This exchangeable carrier holds two 35 mm culture dishes (lids to 40 mm, 5 mm of wall bare below them) in a heated base, each with a 26 mm clear view from below and its underside at most 1.5 mm above the base's. From the centre of the base's underside, it rests on a ledge at z 10 in a 137 x 95 mm well with 4 mm corners, where an 8 mm lug at x 52 reaches in to y 41.5; the opening inside the ledge is 123 x 82 mm, and magnets in the ledge at (±65, ±25) pull on 3 x 2 mm mates. Each dish sits in a loose ring 38 mm across and 1.5 mm high, and is locked by two magnet feet landing on 10 x 4 x 1 mm steel pads, 23 mm from its centre; an M2 screw from below holds a central lifting knob. The air is humid, at 45 °C; 300 a year.

Heat enters only at the rim and must reach both dishes, so the holder is one piece of 6061, milled and anodised. Underside and rim come first, then tray and both seats in one set-up.

The rim is 136.4 x 94.4 x 3 mm, with 0.3 mm of play in the well, and its notch clears the lug by 1.5 mm at each side. A 122 x 81 mm tub hangs through the opening and ends 0.3 mm above the base's underside. The seat floors are 1 mm thick, which puts the dishes at 1.3 mm.

Viewing holes of 30 mm leave a 35 mm dish 2.5 mm of support all round. The 38.2 mm seats take the loose rings. Two scallops of 9 mm radius at each seat let fingers reach the bare wall under the dish's lid.

The rest of the floor is 3 mm thick, so the pads lie flush with 2 mm below them. Magnet seats in the rim's underside are 2.15 mm deep.

The part in CadQuery (millimetres):

```python
"""Dish holder. Its underside is at z = 0, which lies 0.3 above the base's underside."""

import cadquery as cq

WIDTH = 110
WELL, LEDGE_Z = (137, 95, 4), 10
KEY_X, KEY_W, KEY_Y, KEY_R, KEY_PLAY = 52, 8, 41.5, 2.1, 1.5  # the holder goes in one way only
M2_CLEAR = 2.4
M2_SINK = 5.1
MAGNET_SEAT, MAGNET_DEEP = 3.1, 2.15  # magnets lie under the face, covered by their adhesive
HOLDER_MAGNETS = [(x, y) for x in (-65, 65) for y in (-25, 25)]
HOLDER_PLAY, HOLDER_Z, RIM_T = 0.3, 0.3, 3
HOLDER_H = LEDGE_Z + RIM_T - HOLDER_Z
HOLDER_TUB = (122, 81, 6)
TRAY, TRAY_FLOOR, TRAY_BEVEL = (118, 77, 4.5), 3, 3
DISH_XS = (-32.5, 32.5)
SEAT_D, SEAT_FLOOR, VIEW_D = 38.2, 1, 30
SCALLOP_Y, SCALLOP_R, SCALLOP_BLEND = 21, 9, 2  # let two fingers down to the dish's wall under its lid
PAD, PAD_T, PAD_PLAY = (10, 4), 1, 0.1  # steel for the locks' magnets
LOCK_TURN = -33
POST_R = 23


def grown(rectangle, by):
    """A rounded rectangle's sizes, so much larger all round."""
    return rectangle[0] + 2 * by, rectangle[1] + 2 * by, rectangle[2] + by


def rounded_block(rectangle, z, height):
    """A rounded rectangle, extruded upwards from z."""
    length, width, radius = rectangle
    return (
        cq.Workplane("XY", origin=(0, 0, z))
        .rect(length, width)
        .extrude(height)
        .edges("|Z")
        .fillet(radius)
    )


def well_outline(play=0, key_play=0):
    """The base's well with its key; with play, the holder's rim."""
    key = cq.Workplane("XY", origin=(KEY_X, KEY_Y - play, 0)).box(
        KEY_W + 2 * key_play, WIDTH, HOLDER_H, centered=(True, False, False)
    )
    return (
        rounded_block(grown(WELL, -play), 0, HOLDER_H)
        .cut(key)
        .edges("|Z")
        .filter(lambda e: e.Center().y > 0 and abs(e.Center().x - KEY_X) < KEY_W)
        .fillet(KEY_R)
    )


holder = (
    rounded_block(HOLDER_TUB, 0, HOLDER_H - RIM_T)
    .union(rounded_block(grown(WELL, -HOLDER_PLAY), HOLDER_H - RIM_T, RIM_T))
    .cut(rounded_block(TRAY, TRAY_FLOOR, HOLDER_H))
    .faces(">Z")
    .edges()
    .filter(lambda e: abs(e.Center().x) < HOLDER_TUB[0] / 2 and abs(e.Center().y) < HOLDER_TUB[1] / 2)
    .chamfer(TRAY_BEVEL)
    .intersect(well_outline(HOLDER_PLAY, KEY_PLAY))
)

seats = (
    cq.Workplane("XY", origin=(0, 0, SEAT_FLOOR))
    .pushPoints([(x, 0) for x in DISH_XS])
    .circle(SEAT_D / 2)
    .extrude(TRAY_FLOOR)
    .pushPoints([(x, y) for x in DISH_XS for y in (-SCALLOP_Y, SCALLOP_Y)])
    .circle(SCALLOP_R)
    .extrude(TRAY_FLOOR)
    .edges("|Z")
    .filter(lambda e: SCALLOP_R < abs(e.Center().y) < SEAT_D / 2)
    .fillet(SCALLOP_BLEND)
)
views = cq.Workplane("XY").pushPoints([(x, 0) for x in DISH_XS]).circle(VIEW_D / 2).extrude(HOLDER_H)
holder = holder.cut(seats).cut(views)

for x in DISH_XS:
    pads = (
        cq.Workplane("XY", origin=(x, 0, TRAY_FLOOR))
        .polarArray(POST_R, LOCK_TURN, 360, 2)
        .slot2D(PAD[0] + 2 * PAD_PLAY, PAD[1] + 2 * PAD_PLAY, 90)
        .extrude(-PAD_T)
    )
    holder = holder.cut(pads)

magnets = (
    cq.Workplane("XY", origin=(0, 0, HOLDER_H - RIM_T))
    .pushPoints(HOLDER_MAGNETS)
    .circle(MAGNET_SEAT / 2)
    .extrude(MAGNET_DEEP)
)
holder = (
    holder.cut(magnets)
    .faces("<Z")
    .workplane(origin=(0, 0, 0))
    .cskHole(M2_CLEAR, M2_SINK, 90)
)

result = holder
```
